Closes the open side of a control cabinet full of servo drives, and lets cooling air through.
- Cabinet: 696 mm long, 602 mm high. Datum: middle of its floor edge, seen from outside.
- Fixing: six M4 nuts in the cabinet's lips, at x = -308, 0 and 308, 14.5 and 587.5 mm up.
- A frame rail runs along the floor edge and must not be touched.
- A guard pane hangs just outside the cover's face, with its lower edge 600 mm up.
- Filter fan: snaps into a 125 mm square opening in 2 mm sheet, with a 150 mm grille outside. It blows in 80 m³/h and belongs below the drives, which stand 365 to 515 mm up.
- Air leaves near the drives' upper ends. Fingers must not get in.
- Dusty room, wiped with damp cloths; taken off for service.
- 15 a year.

The fan's clips fix the sheet at 2 mm. DC01 steel, laser-cut and powder coated, is enough, since the cabinet's lips stiffen the long edges. The cover stays flat, with no bends.

A laser leaves sharp edges, and hands grip the cover and cloths rub over it. So the rim and the slots are broken by 0.3 mm on both faces before coating. The fan's opening stays square: the clips hold on its edge, and the grille covers it.

Powder alone would insulate the cover from the earthed cabinet, and a loose wire could make it live. So a toothed M4 washer goes under the head of the upper middle screw, bites through to the steel, and earths the cover through the screw and its nut. Its teeth are on the outside, since inner ones would hang in the 5.5 mm hole. It must go back under that screw after every service.

It is 598 mm high, 2 mm short at top and bottom, which keeps it off the rail. Its top edge is level with the pane's lower edge, so once unscrewed it is lowered by 1 mm and then drawn out. The six holes are 5.5 mm for M4 screws, so a folded cabinet's errors don't stop it going on.

The fan's opening is centred 140 mm left of the middle and 105 mm up, well below the drives. The air leaves through 21 upright slots of 6 x 60 mm, centred 527 mm up. Together they open about 7,500 mm², so 80 m³/h passes at 3 m/s. A 6 mm slot keeps fingers out, and the 18 mm bars between slots keep the sheet firm.

The part in CadQuery (millimetres):

```python
"""Drive cabinet cover."""

import cadquery as cq

CLEAR = {3: 3.4, 4: 4.5, 5: 5.5, 6: 6.6, 8: 9, 10: 11, 12: 13.5}  # ISO 273 medium


def grid(xs, ys):
    return [(x, y) for x in xs for y in ys]


SHEET_T = 2
EDGE_BREAK = 0.3  # at 45 degrees, before coating: the cut edges that hands and cloths meet
LIP = 25
CABINETS = {  # side, length, height, depth, cable holes in the front wall (from the back wall, height), their size, screws in the rear wall, earth stud
    "Drive": dict(side=-1, length=696, height=602, depth=316, ports=[(125, 317), (125, 428), (125, 540)], port=50, rear=[(268, 150), (268, 500), (60, 265)], earth=(250, 170)),
    "Supply": dict(side=1, length=776, height=400, depth=203, ports=[(50, 120)], port=30, rear=[(155, 130), (155, 330)], earth=(-230, 90)),
}
LOUVRE, LOUVRES = (6, 60), grid(range(-240, 241, 24), [527])  # the fan's air leaves near the drives' upper ends
FAN_AT, FAN_CUT = (-140, 105), 125  # the usual square cut-out of a filter fan, below the arm drives


def oblongs(w, h, r, places):
    """Flat pieces on z = 0 with rounded corners, centred on places."""
    return cq.Workplane("XY").pushPoints(places).rect(w, h).extrude(SHEET_T).edges("|Z").fillet(r)


def lip_holes(name):
    c = CABINETS[name]
    return grid([-c["length"] / 2 + 40, 0, c["length"] / 2 - 40], [LIP / 2 + 2, c["height"] - LIP / 2 - 2])


name = "Drive"

c = CABINETS[name]

# A toothed washer under the upper middle screw's head earths the cover.
screws = cq.Workplane("XY").pushPoints(lip_holes(name)).circle(CLEAR[5] / 2).extrude(SHEET_T)

result = (
    oblongs(c["length"], c["height"] - 4, 3, [(0, c["height"] / 2)])
    .cut(oblongs(*LOUVRE, 2, LOUVRES))
    .faces("|Z")
    .edges()
    .chamfer(EDGE_BREAK)
    .cut(oblongs(FAN_CUT, FAN_CUT, 2, [FAN_AT]))  # the fan's opening stays square, for its clips to hold on
    .cut(screws)
)
```
